A cryopump's cold head needs the cylinder between its two cold stations, one at about 77 K and the other at 20 K, with dry helium inside at up to 26 bar and high vacuum outside. Measured from the floor of the colder station's bore, that station holds the cylinder from 24 to 32 mm and the warmer one holds it from 152 to 162 mm; both are bored to suit its outside. A 25.7 mm displacer strokes 20 mm inside it 72 times a minute, and its seal, made for a 26 mm bore, runs between 132.6 and 158.6 mm; the heat that leaks along the wall must stay well below the colder station's 5 W, yield needs a factor of two, and 400 are wanted a year.

The wall has to hold 26 bar and still conduct little heat, so it is 304 stainless, which conducts far less than copper. It is a plain tube, 26 mm inside, 28 mm outside and 138 mm long, which fills both joints.

The 1 mm wall carries 2.6 MPa × 26 / 2 = 34 MPa, about a sixth of the steel's 205 MPa yield. Over the 120 mm between the stations it conducts 85 mm² × 300 W/m / 120 mm = 0.2 W, so a thinner wall would gain little.

The upper end reaches 162 mm, which keeps the seal 3.4 mm inside the tube at the top of its stroke.

It is sawn from drawn tube with a 1.2 mm wall, brazed to both stations in the furnace, then honed to 26 mm. Honing last removes any distortion from the heat, and a bore without steps lets the hone pass through.

The part in build123d (millimetres):

```python
"""Second cylinder; z is 0 at its lower end, 24 mm above the floor of the colder station's bore."""

from build123d import *

BORE_2 = 26
TUBE_WALL = 1
STATION_1_Z = 250
STATION_1_T = 10
STATION_2_Z = 90
STATION_2_T = 8
SWEPT_H = 24
FLOOR_2_Z = STATION_2_Z + STATION_2_T
TUBE_2_Z = FLOOR_2_Z + SWEPT_H
TUBE_2_L = STATION_1_Z + STATION_1_T - TUBE_2_Z


def disc(d, z0, z1, mode=Mode.ADD):
    with Locations((0, 0, (z0 + z1) / 2)):
        Cylinder(d / 2, abs(z1 - z0), mode=mode)


def bore(d, z0, z1):
    disc(d, z0, z1, Mode.SUBTRACT)


inner = BORE_2
outer = BORE_2 + 2 * TUBE_WALL
height = TUBE_2_L

with BuildPart() as p:
    disc(outer, 0, height)
    bore(inner, 0, height)

result = p.part
```
